Three motor leads of 6.5 mm diameter cross the flat deck of a drone's motor mount side by side at 8 mm pitch, their middles 3.75 mm above it, and must be shielded from knocks and spray. From the rotor's axis, the speed controller ends at x = −143 and its terminal nose, 28 mm wide and 7 mm high, reaches on to x = −116 over a deck opening 36 mm wide; the deck is 60 mm wide and has M3 threads at x = −135 and −78, y = ±24, while the motor's spinning bell overhangs everything from x = −70 inward, 15 mm above the deck. The yearly need is 800.

The terminal nose sets the inside: a tunnel 34 mm wide and 7.5 mm high clears it by 3 mm at each side and 0.5 mm above. With a 1.5 mm roof the cover is 9 mm high, which leaves 6 mm under the spinning bell.

It is milled from 6061-T6 plate. The shape is a plain block with a straight slot, so it needs no tool of its own, and the roof stands up to knocks. The block is as wide as the deck, 60 mm, and runs from 0.5 mm beside the controller to x = −62, just under the bell's edge. The tunnel is open at both ends for nose and leads.

At the four screws the block is cut down to pads 4 mm thick, so short M3 screws serve and their heads sit below the roof. Tumbling takes off the sharp edges before anodising.

The part in CadQuery (millimetres):

```python
"""Lead cover."""

import cadquery as cq

MOUNT_W = 60
ESC_TO = -143
LID_TO, LID_H = -62, 9
LID_SCREWS = [(x, y) for x in (-135, -78) for y in (-24, 24)]

LID_FROM = ESC_TO + 0.5
LID_L, LID_MID = LID_TO - LID_FROM, (LID_FROM + LID_TO) / 2
LID_PAD, LID_WAY, LID_SKIN = 4, 34, 1.5
# Each notch reaches 4 inwards of its screw and 10 outwards, past the edge
LID_NOTCHES = [(x, y + (3 if y > 0 else -3)) for x, y in LID_SCREWS]


def make_lead_cover():
    way = (
        cq.Workplane("XY")
        .center(LID_MID, 0)
        .rect(LID_L + 10, LID_WAY)
        .extrude(LID_H - LID_SKIN)
    )
    notches = (
        cq.Workplane("XY", origin=(0, 0, LID_PAD))
        .pushPoints(LID_NOTCHES)
        .rect(8, 14)
        .extrude(LID_H)
        .edges("|Z")
        .fillet(3.5)
    )
    holes = (
        cq.Workplane("XY", origin=(0, 0, -1))
        .pushPoints(LID_SCREWS)
        .circle(3.4 / 2)
        .extrude(LID_PAD + 2)
    )
    return (
        cq.Workplane("XY")
        .center(LID_MID, 0)
        .rect(LID_L, MOUNT_W)
        .extrude(LID_H)
        .edges("|Z")
        .fillet(2)
        .cut(way)
        .cut(notches)
        .cut(holes)
    )


result = make_lead_cover()
```
